Two small pumps hang under a drone's spray tank, one facing left and one right. This part holds one pump, and the same part must fit both sides.

Datum: the pump's axis, in the plane between pump housing and motor; y up, x across.
- Motor: a 14 mm spigot on the axis, and two M4 screws 15 mm from it, on a line at 45° to the vertical. On the other pump that line leans the other way.
- Hanger on the tank: a flat face with 4.2 mm tapping screws at x = ±13, y = 39.
- The housing's own screws sit 34 mm from the axis, above, below and at both sides. Their heads are 6.7 mm across and are driven from the motor's side.
- Pump: 0.7 kg, its centre of mass within 10 mm of this plane; 25 N at full lift.
- Leaks of pesticide and fertiliser.
- 40,000 a year.

The pump's mass lies almost in the plane of the joint, so a flat plate clamped between housing and motor is enough; no bends, no cradle. With 25 N at 10 mm it bends by 0.25 N m, and across the hanger's screw holes, where 31.6 mm of width is left, a 2 mm plate sees about 12 MPa. Stainless 304 needs no paint that a screw head could scrape off. The plate is pierced and blanked in one stroke.

It is 42 mm wide and 67 mm tall, rounded below, which keeps it clear of the housing's lower and side screws. The upper one lies behind it, so a 9 mm hole lets head and driver through. A 14.2 mm hole centres the motor. Each pump uses its own diagonal pair of the four 4.5 mm holes. Two holes would do if the plate were turned over for the other pump; with four it fits either way round. The 5.2 mm holes for the hanger leave a little play for lining up.

The model, in OpenSCAD:

```openscad
// Pump bracket. A flat plate between pump housing and motor: it carries the pump close to its centre of mass.

$fn = 96;

SIDES = [1, -1];

function ring(radius, count, start = 0) =
    [for (k = [0 : count - 1]) radius * [cos(start + 360 * k / count), sin(start + 360 * k / count)]];

PUMP_TURN = 45;
PUMP_SCREWS = ring(34, 4, 45);
PUMP_MOTOR_SCREWS = ring(15, 2);
BRACKET_T = 2;
BRACKET_SCREWS = [for (s = SIDES) [s * 13, 39]];

// Corners of the +x half: x, y, radius
BRACKET_OUTLINE = [[21, -21, 20], [21, 46, 6]];

module outline() {
    hull()
        for (s = SIDES, p = BRACKET_OUTLINE)
            translate([s * (p[0] - p[2]), p[1] - sign(p[1]) * p[2]])
                circle(r = p[2]);
}

module holes() {
    circle(d = 14.2);
    rotate(PUMP_TURN) {
        translate(PUMP_SCREWS[0])
            circle(d = 9);
        for (at = ring(PUMP_MOTOR_SCREWS[0][0], 4))
            translate(at)
                circle(d = 4.5);
    }
    for (at = BRACKET_SCREWS)
        translate(at)
            circle(d = 5.2);
}

module bracket() {
    linear_extrude(BRACKET_T)
        difference() {
            outline();
            holes();
        }
}

bracket();
```
